1. Job: the housing of a coin cell press's lower die, riding on the ram's cap. Heights in mm from the cap's top face, on the axis.
2. The cap has a central recess 24 across and 2.3 deep.
3. The die core stands on a foot 14 across, its underside at 2. An M6 screw from below holds it.
4. Round the core a nut, 35 across and 14.2 high, rests at 4 and screws up by 2.5. A radial M4 screw at 7.5 locks it in notches in its rim; a key must reach those notches from behind.
5. A sprung ring with a 38 flange moves between 18.2 and 26.
6. A lid, M40 x 1 and 5.5 long, closes the top at 31.5.
7. The press's columns leave 46.7 round the axis.
8. The core presses down with 19.6 kN.
9. Electrolyte runs in and must drain; ethanol wipes.
10. 300 a year.

The load goes straight down the middle, so I keep it there. The core's foot sits in a 14 mm recess, with 4.3 mm of steel between it and the end of a spigot that stands in the cap. The rim stays 0.1 clear of the cap, so it carries nothing. Under the foot the stress is 19.6 kN / 106 mm² = 185 MPa, and under the spigot 52 MPa. 420 stainless carries the first and resists the electrolyte.

The part is turned, 45 across, with a stepped bore: 35.5 round the nut, 39 where the ring's flange moves, then the lid's thread. The wall outside that thread is only 2.5, enough because the lid holds back just a light spring.

A slot 16 x 5 is milled through the back wall, its lower edge level with the floor. It drains the die and lets the key in. The M4 hole is drilled at 45° to it.

The model, in OpenSCAD:

```openscad
// Lower die body.

$fn = 96;

RUNNING = 0.04;  // play, on the diameter
EDGE = 0.5;  // chamfer
FINE_EDGE = 0.3;
CLEARANCE = 6.6;  // for the core's M6 screw
PORT_PITCH = 1;
DIE_D = 45;
CAP_TOP = 144.5;
LID_Z = 176;
SPIGOT_D = 24;
SPIGOT_RECESS = 2.3;
DIE_RIM_GAP = 0.1;  // the body stands on its spigot, right under the core
DIE_FLOOR_Z = 148.5;
DIE_STEP_Z = 162;
DIE_ROOM_D = 35.5;
DIE_SLOT_L = 16;
DIE_SLOT_H = 5;
DIE_SLOT_DEPTH = 7;
LID_M = 40;
LID_THREAD_DEPTH = 7;
CORE_FOOT_D = 14;
CORE_FOOT_DEPTH = 2;
JAM_M = 4;
JAM_Z = 152;
JAM_ANGLE = 45;

height = LID_Z - CAP_TOP;
floor_z = DIE_FLOOR_Z - CAP_TOP;
step_z = DIE_STEP_Z - CAP_TOP;
spigot = SPIGOT_D - RUNNING;
eps = 0.01;

module turned_body() {
    rotate_extrude()
        polygon([
            // Outside, from the spigot up
            [CLEARANCE / 2, -SPIGOT_RECESS],
            [spigot / 2 - EDGE, -SPIGOT_RECESS],
            [spigot / 2, -SPIGOT_RECESS + EDGE],
            [spigot / 2, DIE_RIM_GAP],
            [DIE_D / 2, DIE_RIM_GAP],
            [DIE_D / 2, height - EDGE],
            [DIE_D / 2 - EDGE, height],
            // Inside, from the lid's thread down
            [LID_M / 2 + FINE_EDGE, height],
            [LID_M / 2, height - FINE_EDGE],
            [LID_M / 2, height - LID_THREAD_DEPTH],
            [(LID_M - PORT_PITCH) / 2, height - LID_THREAD_DEPTH],
            [(LID_M - PORT_PITCH) / 2, step_z],
            [DIE_ROOM_D / 2, step_z],
            [DIE_ROOM_D / 2, floor_z],
            // Seat of the core's foot
            [CORE_FOOT_D / 2 + FINE_EDGE, floor_z],
            [CORE_FOOT_D / 2, floor_z - FINE_EDGE],
            [CORE_FOOT_D / 2, floor_z - CORE_FOOT_DEPTH],
            [CLEARANCE / 2, floor_z - CORE_FOOT_DEPTH]
        ]);
}

module slot_overall(length, width) {
    hull()
        for (side = [-1, 1])
            translate([side * (length - width) / 2, 0])
                circle(d = width);
}

difference() {
    turned_body();

    // At the back: the jam screw's hole, and a slot that drains the die and lets a key turn the limit nut
    translate([0, 0, JAM_Z - CAP_TOP])
        rotate([0, 90, JAM_ANGLE])
            cylinder(d = JAM_M, h = DIE_D);
    translate([0, DIE_D / 2 + eps, floor_z + DIE_SLOT_H / 2])
        rotate([90, 0, 0])
            linear_extrude(DIE_SLOT_DEPTH + eps)
                slot_overall(DIE_SLOT_L, DIE_SLOT_H);
}
```
